- Visible cover round the roots of four prosthetic fingers, closing the top of the palm.
- Datum: middle of the knuckle bar's top edge on the palm side. x toward the palm, y across, z toward the fingertips.
- Knuckle bar: x -18 to 0, y ±34, top at z 0. M2 threads in its back face at y ±26, z -7.5.
- Finger feet: 14 × 14 mm, x -14 to 0, 3.5 mm high, at y ±9 and ±27. They go in from above.
- Finger pivots: x -7, z 18. Housings are 16 mm wide, and 17.4 mm over the domes within 8 mm of the pivot, with a radius of 11.5 mm about the pivot and up to 16.1 mm at the back. They swing from straight to 90° toward the palm.
- A foam seal between the feet needs a wall at y ±35.9.
- Palm shells end at a plane through x -7, z 0.4, falling 15.5° toward the back. Sealant fills a seam of 0.2 mm above them. They are about 76 mm wide there.
- Knocks, drips, handling. 200 a year.

The shape is a free-form skin with four finger pockets, and 200 a year doesn't pay for a mould. PA12 powder printing makes it in one piece, which is then smoothed and painted.

- Outside, it carries on the palm's surface from the sloping seam.
- Each pocket follows a straight finger with 0.6 mm round the knuckle and 0.5 mm at each side. The finger only swings away from there, toward the palm.
- The sides are scalloped down below the pivots, and the palm edge stays low, so the fingers can close. The scallop runs through the walls between the pockets too. These end 11.2 mm or more from the pivots, so the domes, which are wider than the 17 mm pockets, stand clear of them.
- The floor is open for the feet. A strip 3.6 mm deep, from x -18 to -14.4, rests on the bar behind them.
- Two tabs, 2 mm thick, reach down the bar's back face for the M2 screws.
- Flutes of 5 mm radius divide the knuckles on the back.
- At its two outer corners the back wall falls at 45° from the rim, z 19.5 at y ±26, to z 13.5 at y ±32, and stays at that height from there outward. The palm's surface rounds off there: at full height the outer pockets would break through it from about z 17 up, and at the rim nothing would be left beyond y ±31. Such a feather edge prints ragged, chips at a knock and can scratch. The lower wall is about 1.2 mm at the thinnest, where the slope leaves the rim. Its edges are drawn sharp, and sanded to a radius of 0.4 mm before painting.

The model, in CadQuery:

```python
"""Knuckle fairing. z = 0 lies at the wrist here: the brief's datum is at z = 67. x and y are the brief's."""

import math
import cadquery as cq

CLEAR = {2: 2.2, 2.5: 2.7, 3: 3.4}  # clearance holes
KNUCKLE_X, KNUCKLE_Z, FINGER_PITCH = -7, 85, 18
FINGER_Y = [(k - 1.5) * FINGER_PITCH for k in range(4)]
MOTOR_TILT = 14  # degrees between the finger's motor, along which the drum is drawn, and the straight finger
FOOT_TOP, FOOT_SOLE, FOOT_W = 14.5, 18, 14
HALF_W, EDGE_R = 8, 3
KNUCKLE_R = 11.5
BULGE = (0.5, 3.5, 12.6)
PALM = [(0.6, -27.2, 27.2, -27.2, 27.2, 2), (12, -30, 29, -24.5, 26.6, 2.25), (24, -33, 31.5, -20.5, 26.6, 2.6), (36, -34.3, 33.5, -17, 26.8, 3.1),
        (48, -35, 36, -14.5, 27, 3.8), (62, -37, 38, -12, 27.6, 4.7), (73, -38, 38, -11, 27.8, 5), (81, -37.6, 37.6, -10.5, 27, 5), (86.5, -37, 37, -10, 25.4, 5)]
FAIRING_Z, FAIRING_SLOPE = 67.6, 15.5
SPINE_BACK = -18
BAR_TOP = KNUCKLE_Z - FOOT_SOLE
BAR_HALF = 34
KNUCKLE_SEAL, KNUCKLE_SEAL_T, SQUEEZE = (0, -36.3, 36.3, -9.8, 26, 4.9), FOOT_SOLE - FOOT_TOP, 0.4  # a row as for the palm
FAIRING_SCREWS = [(-26, 59.5), (26, 59.5)]
UPRIGHT = cq.Plane(origin=(0, 0, 0), xDir=(0, 0, 1), normal=(-1, 0, 0))  # rows of the palm


def polar(radius, degrees, centre=(0, 0)):
    return centre[0] + radius * math.cos(math.radians(degrees)), centre[1] + radius * math.sin(math.radians(degrees))


def belt(workplane, *circles):
    """The wire of a belt led anticlockwise round circles (x, y, r); a negative r bends it inward, 0 is a corner."""
    spans = []
    for (x0, y0, r0), (x1, y1, r1) in zip(circles, circles[1:] + circles[:1]):
        out = math.degrees(math.atan2(y1 - y0, x1 - x0) - math.acos(round((r0 - r1) / math.hypot(x1 - x0, y1 - y0), 12)))
        spans.append((polar(r0, out, (x0, y0)), polar(r1, out, (x1, y1)), out))
    path = workplane.moveTo(*spans[-1][1])
    for (x, y, r), (_, _, before), (leave, onward, after) in zip(circles, spans[-1:] + spans, spans):
        if r:
            turn = (after - before) % 360 - 360 * (r < 0)
            path = path.threePointArc(polar(r, before + turn / 2, (x, y)), leave)
        if math.dist(leave, onward) > 1e-6:
            path = path.lineTo(*onward)
    return path.close()


def outline(workplane, *corners):
    """The wire through anticlockwise corners (x, y, radius)."""
    circles = []
    for a, b, c in zip(corners[-1:] + corners, corners, corners[1:] + corners[:1]):
        back, on = (cq.Vector(p[0] - b[0], p[1] - b[1]).normalized() for p in (a, c))
        turn = on.cross(back).z
        centre = cq.Vector(b[0], b[1]) + (back + on) * (b[2] / abs(turn))
        circles.append((centre.x, centre.y, math.copysign(b[2], turn)))
    return belt(workplane, *circles)


def section(x, y0, y1, z0, z1, n):
    """A superellipse across X: n = 2 is an ellipse, 6 nearly a rectangle."""
    edges, turns = [], [k * math.pi / 400 for k in range(401)]
    for high in ((z1 - z0) / 2, (z0 - z1) / 2):
        fine = [cq.Vector(x, (y0 + y1) / 2 + (y1 - y0) / 2 * math.copysign(abs(math.cos(t)) ** (2 / n), math.cos(t)),
                          (z0 + z1) / 2 + high * round(math.sin(t), 12) ** (2 / n)) for t in turns]
        run = [0]
        for a, b in zip(fine, fine[1:]):
            run.append(run[-1] + (b - a).Length)
        points = [fine[0]]
        for k in range(1, 12):
            s = run[-1] * k / 12
            i = sum(r <= s for r in run) - 1
            points.append(fine[i] + (fine[i + 1] - fine[i]) * ((s - run[i]) / (run[i + 1] - run[i])))
        points.append(fine[-1])
        ways = [cq.Vector(0, 0, math.copysign(run[-1] / 12, way * high)) for way in (1, -1)]
        edges.append(cq.Edge.makeSpline(points, tangents=ways, parameters=list(range(13)), scale=False))
    return cq.Wire.assembleEdges(edges)


def even(rows, count):
    """Rows at even steps, on curves that pass through the given ones without overshooting."""
    steps = [math.hypot(b[0] - a[0], max(abs(v - u) for u, v in zip(a[1:5], b[1:5]))) for a, b in zip(rows, rows[1:])]
    rates = [[(v - u) / h for u, v in zip(a, b)] for a, b, h in zip(rows, rows[1:], steps)]
    slopes = [rates[0], *([2 * p * q / (p + q) if p * q > 0 else 0 for p, q in zip(a, b)] for a, b in zip(rates, rates[1:])), rates[-1]]
    out = []
    for i in range(count):
        s, k = i * sum(steps) / (count - 1), 0
        while k < len(steps) - 1 and s > steps[k]:
            s, k = s - steps[k], k + 1
        t, h = s / steps[k], steps[k]
        out.append([(1 + 2 * t) * (1 - t) ** 2 * a + t * (1 - t) ** 2 * h * p + t * t * (3 - 2 * t) * b + t * t * (t - 1) * h * q
                    for a, b, p, q in zip(rows[k], rows[k + 1], slopes[k], slopes[k + 1])])
    return out


def body(rows, at, count=18):
    """A smooth solid through rows."""
    return cq.Solid.makeLoft([section(*r).moved(cq.Location(at)) for r in even(rows, count)])


FAIRING_PLANE = cq.Plane(origin=(KNUCKLE_X, 0, FAIRING_Z), xDir=(0, 1, 0), normal=(-polar(1, FAIRING_SLOPE)[1], 0, polar(1, FAIRING_SLOPE)[0]))
SCREW_SEAT = 2  # thickness of the screw tabs


def knuckle_at(y):
    return cq.Plane(origin=(KNUCKLE_X, y, KNUCKLE_Z), xDir=(0, 0, 1), normal=(0, -1, 0))


# the room of a straight finger
drum = (
    belt(cq.Workplane("XY", origin=(0, 0, -HALF_W - 0.5)),
         (0, 0, KNUCKLE_R + 0.6), (15, 3.7, KNUCKLE_R + 0.6), (15.5, 7.2, BULGE[2] + 0.6), (*BULGE[:2], BULGE[2] + 0.6))
    .extrude(2 * HALF_W + 1)
    .faces("|Z").edges().fillet(EDGE_R)
    .rotate((0, 0, 0), (0, 0, 1), -MOTOR_TILT)
)

fairing = cq.Workplane(obj=body(PALM, UPRIGHT)).intersect(
    cq.Workplane(FAIRING_PLANE).box(200, 200, 100, centered=(True, True, False))
)

# the scallop at the sides, and the low edge toward the palm
fairing = fairing.cut(
    outline(cq.Workplane(knuckle_at(45)),
            (6, 17, 0), (-11.2, 9.5, 12), (-11.2, -5, 8), (-10, -11, 4), (-10.6, -16, 2), (-13.5, -21, 0), (6, -21, 0))
    .extrude(90)
)

# the back wall falls at its outer corners, where the pockets would break through it; its edges are sanded round
fairing = fairing.cut(
    outline(cq.Workplane("YZ", origin=(SPINE_BACK, 0, 0)),
            (-40, 80.5, 0), (-32, 80.5, 3), (-25.5, 87, 0), (25.5, 87, 0), (32, 80.5, 3), (40, 80.5, 0), (40, 90, 0), (-40, 90, 0))
    .extrude(-12)
)

for y in FINGER_Y:
    fairing = fairing.cut(cq.Workplane(obj=drum.val().moved(cq.Location(knuckle_at(y)))))

# flutes between the knuckles
fairing = fairing.cut(
    cq.Workplane("XY")
    .pushPoints([(0, y + FINGER_PITCH / 2) for y in FINGER_Y[:3]])
    .cylinder(50, 5)
    .rotate((0, 0, 0), (0, 1, 0), 10)
    .translate((-29.3, 0, PALM[-1][0]))
)

# room for the fingers' feet, and the walls for the seal
feet = cq.Workplane("XY", origin=(KNUCKLE_X - FOOT_W / 2 - 0.4, 0, BAR_TOP))
fairing = fairing.cut(feet.box(19, 2 * BAR_HALF + 2.2, 20, centered=(False, True, True)))
fairing = fairing.cut(feet.box(14, 2 * (KNUCKLE_SEAL[2] - SQUEEZE), 2 * KNUCKLE_SEAL_T, centered=(False, True, True)))

# it seats on the knuckle bar
fairing = fairing.cut(
    cq.Workplane("XY", origin=(SPINE_BACK, 0, BAR_TOP - 10)).box(10, 2 * BAR_HALF + 0.6, 10, centered=(False, True, False))
)

# screw tabs
back = cq.Workplane("YZ", origin=(SPINE_BACK, 0, 0))
tabs = (
    back.pushPoints([(y, z + 2) for y, z in FAIRING_SCREWS])
    .rect(7, 10)
    .extrude(-SCREW_SEAT)
    .edges("|X").fillet(2)
)
holes = (
    cq.Workplane("YZ", origin=(SPINE_BACK, 0, 0))
    .pushPoints(FAIRING_SCREWS)
    .circle(CLEAR[2] / 2 + 0.1)
    .extrude(-SCREW_SEAT)
)
fairing = fairing.union(tabs.cut(holes))

result = fairing
```
